An electronics plate stands upright in front of a truck's bulkhead, and four identical spacers hold it there. Please design the spacer.

The bulkhead's front face and the plate's rear face are 197 mm apart and parallel. The bulkhead is 10 mm thick, the plate 5 mm. Both have 9 mm holes at the corners of a rectangle, 570 mm wide and 173 mm high. The plate with its computers weighs 8 kg and hangs from the spacers alone, while the truck drives over floor joints.

Fitters mount the spacers first, reaching in from the front, with a second person behind the bulkhead. The plate comes off for repairs. The air is dry. Yearly need: 1,600.

Each spacer carries 2 kg at its end, about 20 N over 197 mm. On a hexagon bar of 17 mm across flats that is under 10 MPa, so stiffness and handling decide the size, not strength.

The hexagon is there for the fitter. A spanner holds the spacer while the screw is tightened from behind the bulkhead, and again whenever the plate comes off. It also needs no turning outside: the bar is sawn, faced square at both ends to 197 mm, drilled and tapped. The saw alone won't do: an end 0.1 mm out of square over its 17 mm leans the spacer 1.2 mm at the plate, and an M8 screw in a 9 mm hole has only 0.5 mm to each side.

Both ends have an M8 thread, 18 mm deep, to suit the 9 mm holes. About 4.5 mm of wall remains round the thread, and the end faces are wide enough to keep the plate square. Both ends are alike, so the spacer can't be fitted the wrong way round.

I choose 11SMnPb30, because tapping is most of the work at 3,200 threads a year and this steel breaks its chips short. It is zinc plated.

The part in CadQuery (millimetres):

```python
"""The spacer, drawn upright: z = 0 is its end at the bulkhead, and Z runs toward the plate. RAIL_BACK, BULKHEAD_Y and CONTROL_Y are distances from the truck's nose."""

import math
import cadquery as cq

RAIL_BACK = 362
BULKHEAD_T = 10
BULKHEAD_Y = RAIL_BACK - BULKHEAD_T
CONTROL_Y = 150
CONTROL_T = 5
PILLAR_AF = 17

PILLAR_L = BULKHEAD_Y - CONTROL_Y - CONTROL_T


def make_pillar():
    pillar = cq.Workplane("XY").polygon(6, PILLAR_AF / math.cos(math.pi / 6)).extrude(PILLAR_L)
    bores = (
        cq.Workplane("XY").circle(8 / 2).extrude(18)
        .union(cq.Workplane("XY", origin=(0, 0, PILLAR_L)).circle(8 / 2).extrude(-18))
    )
    return pillar.cut(bores)


result = make_pillar()
```
